- Floor, front wall and rear sill of a mower's electrics box, between two side plates with inner faces 622 mm apart. It carries about 15 kg.
- Datum: centre plane (left positive), front face of the front wall, underside of the floor.
- Side plates: lower rear edge runs from 180 behind and 16 up, to 42 behind and 74 down. Nothing may hang below it. Top edge 270 up.
- Removable lid, M6 from outside: one in the front wall, 251 up; four at y ±90 and ±270, 41 up, on a rear face 164 behind.
- Looms: two 40 mm grommets at y ±272, 203 up.
- Two battery straps at y −144.5 and 42: M6 at 188 up in front, and in the floor 94 behind.
- Controller: M5 on a 100 mm square, centred at y 208, 75 behind. Four units with two M5 each, 50 apart, 116 behind, at y −225, −92, −18 and 100.
- Rain. 500 a year.

One sheet can make all three walls, so there are no seams to leak except along the side plates. I use 2 mm DC01, laser-cut with its holes and folded three times, then welded between the plates. It also ties them together at the rear.

A square rear corner would hang about 5 mm below the side plates' sloping edge. Two 45-degree bends cut that corner off. The front wall rises to 264 mm, 6 mm below the plates' top edge, so the lid can close over it.

The five lid fixings are 8.7 mm holes for M6 self-clinching nuts, because nobody can hold a loose nut inside a closed box. The strap and unit holes are plain clearance, 6.6 and 5.5 mm. Water that still gets in leaves through two 6 mm drains near the floor's rear corners.

The model, in OpenSCAD:

```openscad
// Box tray. Bulkhead, floor and rear upstand in one.
//
// Drawn in the mower's coordinates, x forward, y left, z up: the front wall's front face is at x = -320, the floor's underside at z = 315.

$fn = 96;
eps = 0.1;

SIDES = [-1, 1];
SHEET = 2;
PLATE = 4;
CLEAR_5 = 5.5;  // clearance holes by thread
CLEAR_6 = 6.6;
HALF = 315;
INSIDE = HALF - PLATE;
TOP = 585;
TAIL_LOW = [-500, 331];
BULKHEAD = -320;
BOX_BACK = -486;     // lid's outer rear face
BOX_FLOOR = 315;     // floor's underside
BOX_KNEE = -466;     // where the rear slope meets the floor
BOX_UPSTAND = 372;   // top of the rear sill
LID_SCREW_Z = 356;
LID_FRONT_Z = 566;
LID_SCREWS = [-270, -90, 90, 270];
GROMMET_Y = 272;
GROMMET_Z = 518;
GROMMET_HOLE = 40;
BATTERY = [77, 181, 167];
BATTERY_Y = [-144.5, 42];
STRAP_SCREW_Z = 503;
STRAP_BACK = BULKHEAD - SHEET - BATTERY[0] - 0.8;
STRAP_FOOT_X = STRAP_BACK - 14;
DRAINS = [for (s = SIDES) [-455, s * 298]];
DRAIN_D = 6;
CONTROLLER = [-395, 208];
CONTROLLER_HOLES = [100, 100];
GEAR_X = -436;
GEAR_HOLES = 50;
GEAR_Y = [-225, -92, -18, 100];  // regulator, contactor, solenoid, fuse

function corners(w, h) = [for (i = SIDES, j = SIDES) [i * w / 2, j * h / 2]];

FLOOR_SCREWS = concat(
    [for (c = corners(CONTROLLER_HOLES[0], CONTROLLER_HOLES[1])) CONTROLLER + c],
    [for (y = GEAR_Y, s = SIDES) [GEAR_X, y + s * GEAR_HOLES / 2]]
);

CLINCH_HOLE = 8.7;

back = BOX_BACK + SHEET;
front_top = TOP - 3 * SHEET;

// The tray's outside, run up past both walls and drawn in to the centres of the bends.
module bend_core() {
    offset(delta = -2 * SHEET)
        polygon([
            [back, TOP + 20],
            [back, TAIL_LOW[1] + 2],
            [BOX_KNEE, BOX_FLOOR],
            [BULKHEAD, BOX_FLOOR],
            [BULKHEAD, TOP + 20]
        ]);
}

// The section of the sheet. Corners bend on an inside radius of SHEET.
module folded() {
    intersection() {
        difference() {
            offset(r = 2 * SHEET) bend_core();
            offset(r = SHEET) bend_core();
        }
        // heights of the rear upstand and the front wall
        union() {
            translate([back - 5, BOX_FLOOR - 5])
                square([BULKHEAD - back + 10, BOX_UPSTAND - BOX_FLOOR + 5]);
            translate([BULKHEAD - 10, BOX_FLOOR - 5])
                square([15, front_top - BOX_FLOOR + 5]);
        }
    }
}

module cut_holes(places, d) {
    for (p = places)
        translate(p) circle(d = d);
}

// Cuts a YZ drawing through the sheet whose rear face is at x.
module through_wall(x) {
    translate([x - eps, 0, 0])
        rotate([90, 0, 90])
            linear_extrude(SHEET + 2 * eps) children();
}

difference() {
    rotate([90, 0, 0])
        linear_extrude(2 * INSIDE, center = true) folded();

    // front wall
    through_wall(BULKHEAD - SHEET) {
        cut_holes([for (s = SIDES) [s * GROMMET_Y, GROMMET_Z]], GROMMET_HOLE);
        cut_holes([[0, LID_FRONT_Z]], CLINCH_HOLE);
        cut_holes([for (y = BATTERY_Y) [y, STRAP_SCREW_Z]], CLEAR_6);
    }

    // rear upstand
    through_wall(back)
        cut_holes([for (y = LID_SCREWS) [y, LID_SCREW_Z]], CLINCH_HOLE);

    // floor
    translate([0, 0, BOX_FLOOR - eps])
        linear_extrude(SHEET + 2 * eps) {
            cut_holes(FLOOR_SCREWS, CLEAR_5);
            cut_holes(DRAINS, DRAIN_D);
            cut_holes([for (y = BATTERY_Y) [STRAP_FOOT_X, y]], CLEAR_6);
        }
}
```
